Needed: the lower member of a drone's landing leg, 2,000 a year.

It spans between two shoulders that are 186 mm apart. From each shoulder a round spigot, 18.2 mm across and 25 mm long, points toward the other; both are to be bonded. Measured from the upper shoulder, the upper spigot has an M2.5 thread at 10 mm, on the outboard side. The lower shoulder is 20 mm across and should run on smoothly.

On landing, a force of 24 N acts square to the member, 200 mm below the upper shoulder, together with 51 N along it. The leg also swings up in flight, so weight here loads a small drive. Stones, wet grass, -10 to 50 °C.

A round tube slips over both spigots and needs only a saw cut at each end and one drilled hole.

Outside it is 20 mm, flush with the lower shoulder. The wall is 0.8 mm, so the bore is 18.4 mm and leaves 0.1 mm for the adhesive. The length is 186 mm.

The worst place is the 2.9 mm screw hole, 10 mm below the upper shoulder and on the side that bends most. There 24 N x 190 mm = 4.6 N m acts on about 200 mm³ of section modulus: 23 MPa, or near 70 MPa at the hole's edge. 7075 has several times that in reserve, which I keep for landings harder than planned and for knocks from stones. At this wall the tube weighs 25 g, little for the drive to lift.

The model, in CadQuery:

```python
"""Lower leg tube. z runs up from the lower shoulder to the upper one; x points outboard."""

import cadquery as cq

CLEAR = {2: 2.4, 2.5: 2.9, 3: 3.4, 4: 4.5}
TUBE_D = 20
TUBE_WALL = 0.8
LEG_L = 426
COLLAR_AT = 210
COLLAR_L = 16
TEE_TOP = 14
LEG_SCREW = 10
LOWER_LEG_L = LEG_L - TEE_TOP - COLLAR_AT - COLLAR_L

d = TUBE_D
length = LOWER_LEG_L
hole_at = LOWER_LEG_L - LEG_SCREW

screw_hole = cq.Workplane("YZ", origin=(0, 0, hole_at)).circle(CLEAR[2.5] / 2).extrude(d)

result = (
    cq.Workplane("XY")
    .circle(d / 2)
    .circle(d / 2 - TUBE_WALL)
    .extrude(length)
    .cut(screw_hole)
)
```
